- One of two brackets that carry a wall crawler's tail frame on its cross tube.
- Datum: the tube's axis; y rearward, z away from the wall.
- The tube is stainless 304, 40 mm outside, with a 4 mm wall.
- A 15 mm aluminium rail lies flat on the bracket's outboard face. It has 11 mm screw holes at (y, z) = (63, −29), (85, −54) and (116, −76), and 8 mm reamed dowel holes at (63, −50) and (135, −78).
- A clamp turns on the tube 0.5 mm outboard of that same face, so nothing may stand proud there.
- The blasting head swings underneath; stay above z −95.
- Load: 220 N m about the tube at peak drive torque, both ways. Both rails must end up in line.
- Wet, with paint and rust debris. 120 pieces a year.

A flat bracket on a stainless tube suggests laser-cut 304 plate, welded on. I take 10 mm, which also gives the rail's three M10 screws a full 10 mm of thread.

The plate's edge is cut to the tube's 40 mm and hugs it over about 148°, or 52 mm of arc. The clamp runs 0.5 mm from the outboard face, so the weld lies on the inboard side only. An even pull of 220 / 0.02 = 11 kN round that arc isn't the whole load: the arc is open, so the moment turns the weld about its own centroid, 14.9 mm from the tube's axis. Its ends, 21.4 mm from there, carry the most: 220,000 × 21.4 / (52 × (20² − 14.9²)) = 509 N/mm. The weld therefore gets a 4 mm throat, as thick as the tube's wall, and sees 127 MPa in shear, against about 240 allowed in 304.

Next to the tube the arm is about 45 mm deep: 220,000 / (10 × 45² / 6) = 65 MPa. It then slopes down to the rail's holes and ends at z −90, 5 mm above the limit.

The two dowels are 77 mm apart, so they take the moment with 2.9 kN each, 57 MPa in shear, without counting on the screws' friction. Their holes are reamed after welding, through both lugs in line, so that weld distortion doesn't set one rail higher than the other. The one-sided weld also pulls the lugs inboard, by 2.6 mm at their ends for each degree, and the rails would follow their faces. So the lugs are welded against a spacer between them, and set square to the tube before reaming.

The part in FreeCAD (millimetres):

```python
"""Rail lug."""

import math
import FreeCAD as App
import Part
from FreeCAD import Vector

CROSS_Y, CROSS_Z = 188, 200
CROSS_D = 40
LUG_T = 10
RAIL_SCREWS = [(251, 171), (273, 146), (304, 124)]
RAIL_DOWELS, RAIL_DOWEL = [(251, 150), (323, 122)], (8, 24)
X = Vector(1, 0, 0)


def profile(points):
    """A closed outline in y and z; a point's third number is the radius of that corner."""
    corners = [Vector(0, p[0], p[1]) for p in points]
    ends, arcs = [], []
    for i, p in enumerate(points):
        corner = corners[i]
        if len(p) == 2:
            ends.append((corner, corner))
            arcs.append(None)
            continue
        r = p[2]
        before = (corners[i - 1] - corner).normalize()
        after = (corners[(i + 1) % len(corners)] - corner).normalize()
        half = before.getAngle(after) / 2
        reach = r / math.tan(half)
        start, end = corner + before * reach, corner + after * reach
        middle = corner + (before + after).normalize() * (r / math.sin(half) - r)
        ends.append((start, end))
        arcs.append(Part.Arc(start, middle, end).toShape())

    edges = []
    for i, arc in enumerate(arcs):
        if arc:
            edges.append(arc)
        edges.append(Part.LineSegment(ends[i][1], ends[(i + 1) % len(ends)][0]).toShape())
    return Part.Face(Part.Wire(edges))


def drilled(points, d, depth):
    return [Part.makeCylinder(d / 2, depth, Vector(0, y, z), X) for y, z in points]


lug = profile([(-12, -12), (-12, -28, 6), (110, -90, 20), (147, -90, 6), (147, -65, 6), (109, -62, 40), (66, -14, 20), (17, 8)]).extrude(X * LUG_T)
holes = drilled([(0, 0)], CROSS_D, LUG_T)
for spots, d in ((RAIL_SCREWS, 10), (RAIL_DOWELS, RAIL_DOWEL[0])):
    holes += drilled([(y - CROSS_Y, z - CROSS_Z) for y, z in spots], d, LUG_T)

result = lug.cut(holes).removeSplitter()
Part.show(result)
```
